- Centre body of a hand-thrown flying wing, 730 g at most, landing on grass. 5,000 a year.
- Datum: x aft from a point 3 mm ahead of the foam nose, y right, z up from the wing's chord plane, in mm.
- Wing panels meet it at y ±66, with a root section drawn from x 16 to 255 and cut off at x 207 for the propeller. They must not slip fore and aft.
- Two 5 mm carbon tubes pass through it along y, at x 51, z 1 and x 141, z 3.
- Battery, 34 x 105 x 24, lies across at x 74 and is lifted out upward.
- Pilot's camera, 26 square and 13 deep, has its front at x 24, y -32, z 6 and a 14 lens looking forward.
- An optional action camera, 59 x 21 in plan, sits in the nose and must hold without fasteners.
- Motor plate bears at x 205, centred on z 4, with 8 N forward. The propeller is 152 across, from x 225.
- Speed controller, 45 x 24 x 8, lies in the belly at x 157.5 on a metal foot whose top is at z -14.
- A plastic backing plate, 27.6 wide and 5 high, is glued in round the controller from x 122.5 to 204 and takes the foot's screws.
- A foam hatch seats at z 9, from x 52 to 146 and 116 wide. A foam nose cover seats at z 16, and at z 4 on the right of the nose. Two pairs of magnets, 6 across and 3 thick, hold each.

The pod must take knocks and hold many loose-fitting units, so it is one solid moulding of EPP foam at 45 g/l. Bays open upward and the controller's trough opens downward, which lets the mould part simply. Only the 15 mm camera window and the lead hole behind it need a slide.

The tube bores are 5.1 mm and run 132 and 152 mm across the pod. A mould core that slender would bend, so they are drilled in a jig from both sides.

Keys 10 mm deep, between x 77 and 163, lock into the wing roots and stop the panels slipping. The action camera's bay is 58.6 x 20.6 mm, 0.4 under the camera each way, so the foam grips it. Two belly ridges at y ±39 reach z -22 and take the landing ahead of the metal foot. The tail ends in a flat 48 mm wide for the motor plate, and the rear edge is cut back beside it for the propeller.

CAD program (FreeCAD, mm):

```python
"""Pod."""

import math
import FreeCAD as App
import Part
from FreeCAD import Vector

FOAM_DRAFT = 2  # degrees, of pockets that are given no other
WINDOW_DRAFT = 3  # of those with a window in a wall, where the halves of the mould shut on each other
FOAM_PLAY = 0.2  # round lids, strips and blocks
ROOT_Y, TIP_Y = 66, 376
ROOT_TAIL, TIP_TAIL = 255, 361  # trailing edge
TAIL_T = 3
TOP_SLOPE, TOP_ROUND = 0.105, 0.66  # the section is a wedge, rounded off over this share of its chord
UNDER_SLOPE, UNDER_ROUND = 0.046, 0.36
POD_L = 207
POD_ROWS = [(0, 0, 0), (1, 6.5, -4.5), (4, 14, -9), (10, 21.5, -12.5), (20, 27.5, -15), (35, 31.5, -16), (55, 33, -16.5), (80, 31.5, -16),
            (110, 27.5, -14.5), (145, 21, -11.5), (180, 12.5, -7), (212, 4, -3)]  # x, top, belly on the centreline
POD_STEP = 6  # between the rows below, from the centreline out
POD_BLEND = [(3, 1, 1), (3, 1, 1), (3, 1, 1), (3, 1, 1), (3, 0.99, 1), (3, 0.98, 1), (3, 0.95, 0.99), (3.5, 0.9, 0.92), (5, 0.81, 0.74),
             (7.5, 0.65, 0.5), (11.5, 0.38, 0.25), (16, 0.07, 0.05), (20, 0, 0), (23.5, 0, 0)]  # nose, and how much the top and the belly stand out from the wing
KEY_Y, KEY_X = 76, (77, 87, 153, 163)  # half the width over the root keys, and their corners
NOTCH_MOUTH, NOTCH_Y, NOTCH_R = 111, 76, 20  # propeller notch: half widths at its mouth and base
NOTCH_BEVEL = [(-13, 8), (-1.5, 0), (2.5, 0), (13, 11)]  # z, and how far its edge is bevelled back there
SKID_Y, SKID_W, SKID_Z, SKID_BLEND = 39, 14, -6, 8
SKID_ROWS = [(9, -9.5), (22, -17), (40, -21), (65, -22), (90, -21), (110, -17.5), (127, -11.5)]  # x, underside
MOTOR_Z = 4
FIREWALL_X, FIREWALL_W = 205, 48  # the flat at the tail
HUMP_X, HUMP_R, HUMP_BLEND = (140, 209), (14.5, 17), 8  # the motor's fairing, a cone
KEEL_X, KEEL_W, KEEL_Z, KEEL_FLARE = 118, 33, -14, 4
LENS_NOTCH_X, LENS_NOTCH_W = 14, 27
COVER_X, COVER_Y, COVER_JOG, COVER_Z = 46, (43, 47), (19, 25), 16  # rear edge; half widths ahead of and behind the jog; seat
CHIN_X, CHIN_Z = 17, 4  # the cover comes down over the right of the nose
ACTION_BAY = (CHIN_X, 37.6, -14.3, 44.3, -9)  # x0, x1, y0, y1, floor: 0.4 under a camera body of 59 x 21, which the foam grips
CAMERA_AT = (24, -32, 6)
CAMERA_W = 26
CAMERA_BAY_X = 44
WINDOW_W = 15
CAMERA_LEAD_Y, CAMERA_LEAD_Z, CAMERA_LEAD_HOLE, LEAD_GROOVE_Z = -34, 8.5, 6, -10.6  # the lead goes on under the battery
LEAD_GROOVE_X = (55.2, 116)
HATCH_X, HATCH_W, HATCH_R, HATCH_Z = (52, 146), 116, 4, 9
BAY_X, BAY_W, BAY_Z = (90, 135), 96, -7
WELL_X, WELL_W, WELL_Z = (56.8, 99), 114.4, -9  # for packs to 108 long and 27 thick, with their leads at the left end
MAGNET_D, MAGNET_H = 6, 3
HATCH_MAGNETS = [(112, side * 53, HATCH_Z) for side in (1, -1)]
COVER_MAGNETS = [(10.5, 28, CHIN_Z), (COVER_X - FOAM_PLAY - MAGNET_D / 2, -12, COVER_Z)]  # front right and rear left
STRAP_SLOT = (4, 21)
STRAP_SLOT_X = (57.7, 91.7)
SPAR_D = 5
CARBON_PLAY = 0.1
FRONT_SPAR, MAIN_SPAR = (51, 1, 204), (141, 3, 364)  # x, z, length
WIRE_HOLE, CHANNEL_W, CHANNEL_X, CHANNEL_Z = (129.5, 46), 7, 169, -1
CHANNEL = [WIRE_HOLE, (CHANNEL_X - 5, WIRE_HOLE[1]), (CHANNEL_X, WIRE_HOLE[1] + 5), (CHANNEL_X, ROOT_Y), (201.5, 205), (200, 228)]  # the wires' way along the underside, from the bay out into the wing
TROUGH_X, TROUGH_W, TROUGH_Z = (124, 185), 24.6, -1  # the speed controller's room on the mount, with an air way over it
PASSAGE_W, LEAD_NOTCH_W, LEAD_NOTCH_Z = 22, 7, -5  # from the bay into the trough, and from there to the motor
BACKING_T = 1.5
BACKING_H = 5
BACKING_X, BACKING_W = (TROUGH_X[0] - BACKING_T, FIREWALL_X - 1), TROUGH_W + 2 * BACKING_T


def along(y, root, tip):
    return root + (tip - root) * (y - ROOT_Y) / (TIP_Y - ROOT_Y)


def tail_x(y):
    return along(y, ROOT_TAIL, TIP_TAIL)


def surface(x, nose, tail, slope, share):
    """Height of one side of the wing section above its chord line."""
    u = min(max(x - nose, 0) / (share * (tail - nose)), 1)
    return (TAIL_T / 2 + slope * (tail - x)) * math.sqrt(u * (2 - u))


def foil(top, under, steps):
    """A section through points from the nose back, with a blunt tail."""
    curve = Part.BSplineCurve()
    curve.interpolate(Points=top[::-1] + under[1:], Parameters=[-s for s in steps[::-1]] + steps[1:])
    return Part.Wire([curve.toShape(), Part.makeLine(under[-1], top[-1])])


def skid(rows, y, z, width):
    """A landing ridge: upright ellipses about the line y, z."""
    sections = []
    for x, low in rows:
        centre, height = Vector(x, y, z), z - low
        side = Vector(0, -width / 2, 0)
        if height >= width / 2:
            ellipse = Part.Ellipse(centre + Vector(0, 0, height), centre + side, centre)
        else:  # the major axis comes first
            ellipse = Part.Ellipse(centre + side, centre - Vector(0, 0, height), centre)
        sections.append(Part.Wire([ellipse.toShape()]))
    return Part.makeLoft(sections, True, False, False, 8)


def pod_skin():
    sections = []
    for k in range(1 - len(POD_BLEND), len(POD_BLEND)):
        y, (nose, crown, belly) = k * POD_STEP, POD_BLEND[abs(k)]
        tail, end = tail_x(max(abs(y), ROOT_Y)), POD_ROWS[-1][0]
        top, under = [], []
        for at, high, low in POD_ROWS:
            x = nose + at * (end - nose) / end
            top.append(Vector(x, y, crown * high + (1 - crown) * surface(x, nose, tail, TOP_SLOPE, TOP_ROUND)))
            under.append(Vector(x, y, belly * low - (1 - belly) * surface(x, nose, tail, UNDER_SLOPE, UNDER_ROUND)))
        sections.append(foil(top, under, [math.sqrt(row[0]) for row in POD_ROWS]))
    return Part.makeLoft(sections, True, False, False, 8)


def outline(corners):
    """A closed wire along corners of one point each, or of three for an arc."""
    edges = []
    for corner, after in zip(corners, corners[1:] + corners[:1]):
        if len(corner) == 3:
            edges.append(Part.Arc(*corner).toShape())
        edges.append(Part.makeLine(corner[-1], after[0]))
    return Part.Wire(edges)


def rounded(points, radii, z=0):
    """A polygon with a radius at each corner, 0 for a sharp one."""
    points = [Vector(x, y, z) for x, y in points]
    corners = []
    for before, p, after, r in zip(points[-1:] + points[:-1], points, points[1:] + points[:1], radii):
        if not r:
            corners.append((p,))
            continue
        u, v = (before - p).normalize(), (after - p).normalize()
        half = u.getAngle(v) / 2
        reach = r / math.tan(half)
        middle = p + (u + v).normalize() * (r / math.sin(half) - r)
        corners.append((p + u * reach, middle, p + v * reach))
    return outline(corners)


def propeller_notch():
    """The room for the propeller; its edge is bevelled above and below."""
    flare = (NOTCH_MOUTH - NOTCH_Y) / (tail_x(NOTCH_MOUTH) - POD_L)
    sections = []
    for z, back in NOTCH_BEVEL:
        base, far = POD_L - back, TIP_TAIL
        half = [(x, NOTCH_Y + back * math.hypot(1, flare) + flare * (x - POD_L)) for x in (base, far)]
        radius = NOTCH_R + back
        sections.append(rounded(half + [(x, -y) for x, y in half[::-1]], (radius, 0, 0, radius), z))
    return Part.makeLoft(sections, True, True)


def tongue(x0, x1, width):
    """A strip along x whose front end is round."""
    r = width / 2
    arc = (Vector(x0 + r, r, 0), Vector(x0, 0, 0), Vector(x0 + r, -r, 0))
    return Part.Face(outline([arc, (Vector(x1, -r, 0),), (Vector(x1, r, 0),)]))


def polygon(points, z=0):
    return Part.Face(Part.makePolygon([Vector(x, y, z) for x, y in points + points[:1]]))


def root_outline():
    """The pod in plan, with the keys that lock it into the wing roots."""
    half = [(-10, ROOT_Y), (KEY_X[0], ROOT_Y), (KEY_X[1], KEY_Y), (KEY_X[2], KEY_Y), (KEY_X[3], ROOT_Y), (POD_L + 10, ROOT_Y)]
    return [(x, -y) for x, y in half] + half[::-1]


def pod_body():
    tail_flat = Part.makeBox(100, FIREWALL_W, 100, Vector(FIREWALL_X - 50, -FIREWALL_W / 2, -50))
    pod = pod_skin().fuse([skid(SKID_ROWS, side * SKID_Y, SKID_Z, SKID_W) for side in (1, -1)])
    # where the skids meet the belly
    seams = [e for e in pod.Edges if abs(abs(e.CenterOfMass.y) - SKID_Y) < SKID_W / 2]
    pod = pod.makeFillet(SKID_BLEND, seams)

    hump = Part.makeCone(*HUMP_R, HUMP_X[1] - HUMP_X[0])
    hump.Placement = App.Placement(Vector(HUMP_X[0], 0, MOTOR_Z), App.Rotation(Vector(0, 1, 0), 90))
    pod = pod.fuse(hump)
    # where the hump comes out of the top
    seams = [e for e in pod.Edges if e.CenterOfMass.z > MOTOR_Z and abs(e.CenterOfMass.y) < HUMP_R[1]
             and HUMP_X[0] < e.CenterOfMass.x < HUMP_X[1]]
    pod = pod.makeFillet(HUMP_BLEND, [max(seams, key=lambda e: e.Length)])

    sections = []
    for z, flare in ((KEEL_Z, 0), (-1, KEEL_FLARE)):
        sections.append(tongue(KEEL_X - flare, POD_L, KEEL_W + 2 * flare).OuterWire.translated(Vector(0, 0, z)))
    pod = pod.fuse(Part.makeLoft(sections, True, True))

    pod = pod.common(polygon(root_outline(), -50).extrude(Vector(0, 0, 100)))
    pod = pod.cut(propeller_notch().cut(tail_flat))
    return pod.cut(Part.makeBox(50, FIREWALL_W, 100, Vector(FIREWALL_X, -FIREWALL_W / 2, -50)))


def patch(x0, x1, y0, y1, radius=3):
    return Part.Face(rounded([(x0, y0), (x1, y0), (x1, y1), (x0, y1)], [radius] * 4))


def band(points, width):
    """A strip with round ends along straight runs."""
    r = width / 2
    points = [Vector(x, y, 0) for x, y in points]
    way = points + points[-2:0:-1]  # out along one side and back along the other
    corners = []
    for before, p, after in zip(way[-1:] + way[:-1], way, way[1:] + way[:1]):
        u, v = (p - before).normalize(), (after - p).normalize()
        a, b = Vector(u.y, -u.x, 0), Vector(v.y, -v.x, 0)
        if u.x * v.y - u.y * v.x >= 0:
            corners.append((p + a * r, p + (u - v).normalize() * r, p + b * r))
        else:
            corners.append((p + (a + b) * (r / (1 + u.dot(v))),))
    return Part.Face(outline(corners))


def pocket(area, floor, depth, draft=FOAM_DRAFT):
    """A room that widens from its floor: upward, or downward if depth is negative."""
    if not draft:
        return area.translated(Vector(0, 0, floor)).extrude(Vector(0, 0, depth))
    mouth = area.OuterWire.makeOffset2D(abs(depth) * math.tan(math.radians(draft)), 2).Wires[0]
    return Part.makeLoft([area.OuterWire.translated(Vector(0, 0, floor)), mouth.translated(Vector(0, 0, floor + depth))], True, True)


def cover_plan():
    half = [(COVER_JOG[0], COVER_Y[0]), (COVER_JOG[1], COVER_Y[1]), (COVER_X, COVER_Y[1])]
    front, notch = LENS_NOTCH_X, LENS_NOTCH_W / 2
    return polygon([(front, -half[0][1]), *[(x, -y) for x, y in half], *half[::-1], (-5, half[0][1]), (-5, notch), (front, notch)])


def camera_window():
    """The lens window, and behind it the hole for the camera's lead."""
    cam_x, cam_y, cam_z = CAMERA_AT
    half = WINDOW_W / 2
    window = patch(-half, half, -half, half, 1.5).extrude(Vector(0, 0, 80))
    window.Placement = App.Placement(Vector(cam_x + 1 - 80, cam_y, cam_z), App.Rotation(Vector(0, 1, 0), 90))
    lead = Part.makeCylinder(CAMERA_LEAD_HOLE / 2, WELL_X[0] + 1 - cam_x, Vector(cam_x, CAMERA_LEAD_Y, CAMERA_LEAD_Z), Vector(1, 0, 0))
    return window.fuse(lead)


def main_bay():
    """The room under the hatch: the battery's well, the bay behind it, the passage aft and the groove for the camera's lead."""
    lead_y = (CAMERA_LEAD_Y - CAMERA_LEAD_HOLE / 2, CAMERA_LEAD_Y + CAMERA_LEAD_HOLE / 2)
    room = pocket(patch(*BAY_X, -BAY_W / 2, BAY_W / 2), BAY_Z, HATCH_Z + 1 - BAY_Z, WINDOW_DRAFT)
    passage = patch(WELL_X[1], HATCH_X[1] - 1, -PASSAGE_W / 2, PASSAGE_W / 2)
    room = room.fuse(pocket(passage, BAY_Z, HATCH_Z + 1 - BAY_Z, WINDOW_DRAFT)).removeSplitter()
    room = room.fuse(pocket(patch(*WELL_X, -WELL_W / 2, WELL_W / 2, 2), WELL_Z, HATCH_Z + 1 - WELL_Z, 1)).removeSplitter()
    room = room.fuse(pocket(patch(*LEAD_GROOVE_X, *lead_y, 0.5), LEAD_GROOVE_Z, HATCH_Z + 1 - LEAD_GROOVE_Z, 1))
    return room.removeSplitter()


def pod_moulding():
    (cam_x, cam_y, cam_z), cam = CAMERA_AT, CAMERA_W / 2 + FOAM_PLAY
    rooms = [
        # nose
        pocket(patch(-10, LENS_NOTCH_X, -LENS_NOTCH_W / 2, LENS_NOTCH_W / 2), -30, 70, 0),
        pocket(cover_plan(), COVER_Z, 25, 0),
        Part.makeBox(CHIN_X + 10, COVER_Y[0], 40, Vector(-5, 0, CHIN_Z)),
        pocket(patch(*ACTION_BAY[:4]), ACTION_BAY[4], 50, 0),
        Part.makeBox(20, LENS_NOTCH_W, 50, Vector(LENS_NOTCH_X - 10, -LENS_NOTCH_W / 2, ACTION_BAY[4])),
        pocket(patch(cam_x, CAMERA_BAY_X, cam_y - cam, cam_y + cam, 1), cam_z - CAMERA_W / 2, 30, 0),
        Part.makeBox(15, WINDOW_W, 15, Vector(LENS_NOTCH_X, cam_y - WINDOW_W / 2, cam_z)),  # the lens goes down here
        camera_window(),
        # main bay
        pocket(patch(*HATCH_X, -HATCH_W / 2, HATCH_W / 2, HATCH_R), HATCH_Z, 30, 0.5),
        main_bay(),
    ]
    length, width = STRAP_SLOT
    for x in STRAP_SLOT_X:
        rooms.append(pocket(patch(x - length / 2, x + length / 2, -width / 2, width / 2, 0.5), HATCH_Z, -40, 0))
    for x, y, z in HATCH_MAGNETS + COVER_MAGNETS:
        rooms.append(Part.makeCylinder(MAGNET_D / 2 + 0.05, MAGNET_H, Vector(x, y, z - MAGNET_H)))
    # belly
    for side in (1, -1):
        rooms.append(pocket(band([(x, side * y) for x, y in CHANNEL[:5]], CHANNEL_W), CHANNEL_Z, -20, 0))
    rooms += [
        pocket(tongue(*TROUGH_X, TROUGH_W), TROUGH_Z, -20, 1),
        pocket(patch(TROUGH_X[1] - 5, POD_L + 5, -LEAD_NOTCH_W / 2, LEAD_NOTCH_W / 2), LEAD_NOTCH_Z, -15),
        pocket(tongue(BACKING_X[0] - FOAM_PLAY, POD_L, BACKING_W + 2 * FOAM_PLAY), KEEL_Z + BACKING_H, -10, 0),
    ]
    pod = pod_body()
    for room in rooms:
        pod = pod.cut(room)
    return pod


pod = pod_moulding()
for x, z in (FRONT_SPAR[:2], MAIN_SPAR[:2]):
    pod = pod.cut(Part.makeCylinder((SPAR_D + CARBON_PLAY) / 2, 2 * (KEY_Y + 1), Vector(x, -KEY_Y - 1, z), Vector(0, 1, 0)))

result = pod.removeSplitter()
Part.show(result)
```
